At the end of each arm of a drone, a housing joins the motor to a 25 mm carbon tube and shelters the motor's controller from rain. With the origin where rotor axis and tube axis cross, x outward and z up, the tube ends at x -37 and has a slot on top at x -56 for an M2.5 screw that keeps the motor upright; the motor stands on a 3 mm lid whose top is at z 15, held by M2.5 screws at (35, ±14) and (-31, ±15); the controller, 44 x 26 x 9 mm, is centred at x 5 on a 0.5 mm thermal pad and has an 8.4 mm high plug on top; and its leads are clamped at x -30, z -10.2, by M2.5 screws at y ±7.4. Thrust is 33 N upward with 0.8 N m about the rotor's axis, mass at the arm's end should be low, and 600 are needed a year.

The controller's heat has to get out through a closed box, and the tube needs a firm grip, so box and collar are milled from one bar of 6061-T6. The body is 82 x 42 x 30 mm with 2 mm side walls. Under the thermal pad the floor is 1.5 mm. From floor to lid there are 25.5 mm, of which pad, controller and plug take 17.9; the rest is for the motor's leads.

The collar holds 28 mm of tube in a 25.1 mm bore. A T-shaped slit lets two M2.5 screws in a lug below close it, and a low crest above gives the key screw its thread. The lid lies in a recess, flush with the rim.

A step at z -10.2 carries the lead clamp. Two 3 mm holes drain the box. The solid corners under the lid's screws are lightened by blind holes 18 mm deep, which end below the threads.

CAD program (CadQuery, mm):

```python
"""Motor box."""

import math
import cadquery as cq

MOTOR_S = 500  # drone's centre to rotor axis
PITCH = {2: 0.4, 2.5: 0.45, 3: 0.5, 4: 0.7}
CLEAR = {2: 2.4, 2.5: 2.9, 3: 3.4, 4: 4.5}
TAP_DEPTH = 7
LEAD_IN = 0.4
CORNER_S = 155  # drone's centre to the face that carries the arm
ROOT_L = 31
SOCKET_FLOOR = 17
BUTT_S = CORNER_S + ROOT_L
TUBE_L = 260
TUBE_SEAT = 25.1
TUBE_S = BUTT_S + SOCKET_FLOOR
TUBE_END = TUBE_S + TUBE_L - MOTOR_S
BOX_X, BOX_W, BOX_H, BOX_NOSE_R, BOX_HEEL_R, BOX_EDGE_R = (-39, 43), 42, 30, 11, 2, 1
BOX_WALL, BOX_FLOOR, BOX_ROOM, BOX_BAY, BOX_BAY_W, BOX_ROOM_R, BOX_WAY_D = 2, 1.5, (-26, 30.5), -35, 21, 3.5, 22
LID_T = 3
LID_RIM = 1.2
LID_HEEL = -35.6
LID_HEEL_R = 3.5
LID_SCREWS = ((35, 14), (35, -14), (-31, 15), (-31, -15))
DRAINS, DRAIN_D = ((-22, 0), (36, 0)), 3
BOX_CORES, BOX_CORE_DEPTH = ((8, -31.5, 15.5), (6, 35, 14.7)), 18  # diameter, x and y of blind holes that lighten the four corners from below
COLLAR_D, COLLAR_END, LUG_W, LUG_Z, LUG_R, LUG_BEVEL = 29, -65, 12, -21, 3.2, 3
SLIT_W, SLIT_Z, PINCH_X, PINCH_Z = 2, -11.2, (-57.5, -47.5), -17.3
KEY_X, KEY_SEAT_Z, KEY_SEAT_W = -56, BOX_H / 2, 5
ESC_SIZE = (44, 26, 9)
PAD_T = 0.5
SUPPLY_D = 3.4
Z_LEADS = BOX_FLOOR - BOX_H / 2 + PAD_T + ESC_SIZE[2] / 2
Z_CLAMP = Z_LEADS - SUPPLY_D / 2
CLAMP_X = -30
CLAMP_SCREW_Y = 7.4


def level(z):
    return cq.Workplane("XY", origin=(0, 0, z))


def block(start, end, width, bottom, top):
    return cq.Workplane("XY", origin=(start, 0, bottom)).box(
        end - start, width, top - bottom, centered=(False, True, False)
    )


CLAMP_SCREWS = [(CLAMP_X, k * CLAMP_SCREW_Y) for k in (-1, 1)]


def box_block(heel, rim, heel_r, bottom, top):
    """The motor box from above, or what lies a rim inside it."""
    return (
        block(heel, BOX_X[1] - rim, BOX_W - 2 * rim, bottom, top)
        .edges("|Z and >X").fillet(BOX_NOSE_R - rim)
        .edges("|Z and <X").fillet(heel_r)
    )


def room(bay, bottom):
    """The controller's room, with a narrower way through it from bay to the nose."""
    return (
        block(*BOX_ROOM, BOX_W - 2 * BOX_WALL, bottom, BOX_H / 2)
        .union(block(bay, BOX_X[1] - BOX_WALL, BOX_BAY_W, bottom, BOX_H / 2))
        .edges("|Z").fillet(BOX_ROOM_R)
    )


def make_collar():
    """A lug below for the pinch screws, and a low crest above that gives the key screw its thread."""
    r = COLLAR_D / 2
    corner = (KEY_SEAT_W / 2, KEY_SEAT_Z)
    angle = math.atan2(corner[1], corner[0]) - math.acos(r / math.hypot(*corner))
    x, z = r * math.cos(angle), r * math.sin(angle)
    lug_y = LUG_W / 2
    lug_top = -math.sqrt(r**2 - lug_y**2)
    return (
        cq.Workplane("YZ", origin=(COLLAR_END, 0, 0))
        .moveTo(-corner[0], corner[1])
        .lineTo(*corner)
        .lineTo(x, z)
        .threePointArc((r, 0), (lug_y, lug_top))
        .lineTo(lug_y, LUG_Z)
        .lineTo(-lug_y, LUG_Z)
        .lineTo(-lug_y, lug_top)
        .threePointArc((-r, 0), (-x, z))
        .close()
        .extrude(BOX_X[0] - COLLAR_END)
        .edges("|X")
        .filter(lambda e: LUG_Z + 1 < e.Center().z < -1)
        .fillet(LUG_R)
        .edges("<Z and <X")
        .chamfer(LUG_BEVEL)
    )


box = (
    box_block(COLLAR_END, 0, BOX_HEEL_R, -BOX_H / 2, BOX_H / 2)
    .faces("|Z").edges().fillet(BOX_EDGE_R)
    .intersect(box_block(BOX_X[0], 0, BOX_HEEL_R, -BOX_H / 2, BOX_H / 2))
    .union(make_collar())
    .cut(box_block(LID_HEEL, LID_RIM, LID_HEEL_R, BOX_H / 2 - LID_T, BOX_H / 2))
    .cut(room(BOX_BAY, Z_CLAMP))
    .cut(room(BOX_ROOM[0], BOX_FLOOR - BOX_H / 2))
)

box = box.copyWorkplane(level(Z_CLAMP)).pushPoints(CLAMP_SCREWS).hole(2.5, BOX_H)
box = box.copyWorkplane(level(0)).pushPoints(DRAINS).hole(DRAIN_D, BOX_H)
for d, x, y in BOX_CORES:
    box = (
        box.copyWorkplane(level(BOX_CORE_DEPTH - BOX_H / 2))
        .pushPoints([(x, -y), (x, y)])
        .hole(d, BOX_CORE_DEPTH)
    )

bore = (
    cq.Workplane("XY")
    .polyline([
        (COLLAR_END, 0),
        (COLLAR_END, TUBE_SEAT / 2 + LEAD_IN),
        (COLLAR_END + LEAD_IN, TUBE_SEAT / 2),
        (TUBE_END, TUBE_SEAT / 2),
        (TUBE_END, BOX_WAY_D / 2),
        (BOX_BAY + 1, BOX_WAY_D / 2),
        (BOX_BAY + 1, 0),
    ])
    .close()
    .revolve(360, (0, 0, 0), (1, 0, 0))
)
box = box.cut(bore)

# a T-shaped slit lets the collar close
slit = block(COLLAR_END, BOX_X[0], SLIT_W, SLIT_Z + LUG_Z, SLIT_Z).union(
    block(BOX_X[0] - SLIT_W, BOX_X[0], COLLAR_D, SLIT_Z + LUG_Z, SLIT_Z)
)
box = box.cut(slit)

box = (
    box.copyWorkplane(cq.Workplane("XZ", origin=(0, -LUG_W / 2, 0)))
    .pushPoints([(x, PINCH_Z) for x in PINCH_X])
    .cboreHole(2.5, CLEAR[2.5], LUG_W / 2, LUG_W)
)
# a screw through collar and tube keeps the motor upright
box = box.copyWorkplane(level(KEY_SEAT_Z)).pushPoints([(KEY_X, 0)]).hole(2.5, COLLAR_D / 4)
box = (
    box.copyWorkplane(level(BOX_H / 2 - LID_T))
    .pushPoints(LID_SCREWS)
    .cboreHole(2.5 - PITCH[2.5], 2.5, TAP_DEPTH - 1, TAP_DEPTH - 1 + 3 * PITCH[2.5])
)

result = box
```
